Each end of a mobile robot has a sprung steel bumper that slides in on two rods. This is the rod. It guides the bumper, ends its stroke and works a switch.

Distances run inward from the bumper's inner face, to which the rod is fixed:

- Coil spring around the rod: bore 30 mm, from 0 to 105 mm.
- Frame plate: 105 to 110 mm, with a 24 mm hole.
- Plastic guide: 110 to 190 mm, with a 20 mm bore that is round only from 143 to 146 mm, so that the rod can tilt.
- Switch plunger: at 162 mm, its tip 7.5 mm from the axis at rest. It needs 2 mm of lift within the first 12 mm of travel.
- Inward stop: after 30 mm, against the frame plate.
- Outward stop: a washer 3 mm thick against the guide's end, held by an M8 × 16 screw.
- Push: up to 1.3 kN on one rod. Wet air.
- 400 a year.

One turned piece can be guide, stop and cam. I make it from 304 bar: the sliding surface can't be painted, and it must not rust in the guide.

The first 75 mm are 28 mm thick. This fits inside the spring but not through the 24 mm hole, so the shoulder meets the frame after 30 mm. With 1.3 kN on its 163 mm² ring, the pressure is 8 MPa. A 5 mm bevel at the outer end takes the weld.

From there the rod is 19.7 mm, loose enough to slide and tilt in the short round land. Opposite the plunger it narrows to 15 mm. As the rod moves in, a cone lifts the plunger by 2.35 mm, complete after 10 mm. The rod ends at 190 mm, level with the guide, and is tapped M8 for the stop washer's screw.

The part in build123d (millimetres):

```python
"""Guide rod."""

from build123d import *

LENGTH = 2120
FRAME_T = 5
END_Y = 945
BAND_T = 5
STROKE = 30
ROD_D = 20
ROD_COLLAR = 28
BLOCK = (76, 50, 80)
SWITCH_AT = 52
CAM_LIFT = 2.5
SPRING_L = LENGTH / 2 - BAND_T - END_Y - FRAME_T
UP = (Align.CENTER, Align.CENTER, Align.MIN)
CUT = Mode.SUBTRACT
X, Y, Z = Vector(1, 0, 0), Vector(0, 1, 0), Vector(0, 0, 1)


def facing(origin, axis, x_dir=None):
    """The place of a piece whose own z points along axis."""
    axis = Vector(axis).normalized()
    across = Vector(x_dir) if x_dir else Y if abs(axis.X) > 0.9 else X
    return Plane(origin, across - axis * across.dot(axis), axis).location


def boss(d, length, start=(0, 0, 0), axis=Z, mode=Mode.ADD):
    with Locations(facing(start, axis)):
        Cylinder(d / 2, length, align=UP, mode=mode)


def bore(d, length, start=(0, 0, 0), axis=Z):
    boss(d, length, start, axis, CUT)


def drilled(d, depth, start, axis):
    """A blind hole with the drill's point."""
    bore(d, depth, start, axis)
    with Locations(facing(Vector(start) + Vector(axis) * depth, axis)):
        Cone(d / 2, 0, 0.3 * d, align=UP, mode=CUT)


def tapped(d, depth, drill, drill_depth, start, axis):
    bore(d, depth, start, axis)
    drilled(drill, drill_depth, start, axis)


def outline(*corners, plane=Plane.XY):
    """A face through corners (u, v) or (u, v, fillet radius)."""
    with BuildSketch(plane) as face:
        with BuildLine():
            Polyline(*[c[:2] for c in corners], close=True)
        make_face()
        for u, v, radius in (c for c in corners if len(c) == 3):
            fillet(face.vertices().sort_by_distance((u, v, 0))[0], radius)
    return face.sketch


def turned(*corners, mode=Mode.ADD):
    """Revolves the half section (r, z) about z."""
    revolve(outline(*corners, plane=Plane.XZ), Axis.Z, mode=mode)


ROD_THREAD = (8, 16, 6.8, 20)
ROD_L = SPRING_L + FRAME_T + BLOCK[2]

r, collar, stop, cam = ROD_D / 2 - 0.15, ROD_COLLAR / 2, SPRING_L - STROKE, SPRING_L + FRAME_T + SWITCH_AT
waist = ROD_D / 2 - CAM_LIFT
with BuildPart() as rod:
    turned((0, 0), (collar - 5, 0), (collar, 5), (collar, stop), (r, stop), (r, cam - 10), (waist, cam - 2), (waist, cam + 3), (r, cam + 11), (r, ROD_L - 1), (r - 1, ROD_L), (0, ROD_L))
    tapped(*ROD_THREAD, (0, 0, ROD_L), -Z)

result = rod.part
```
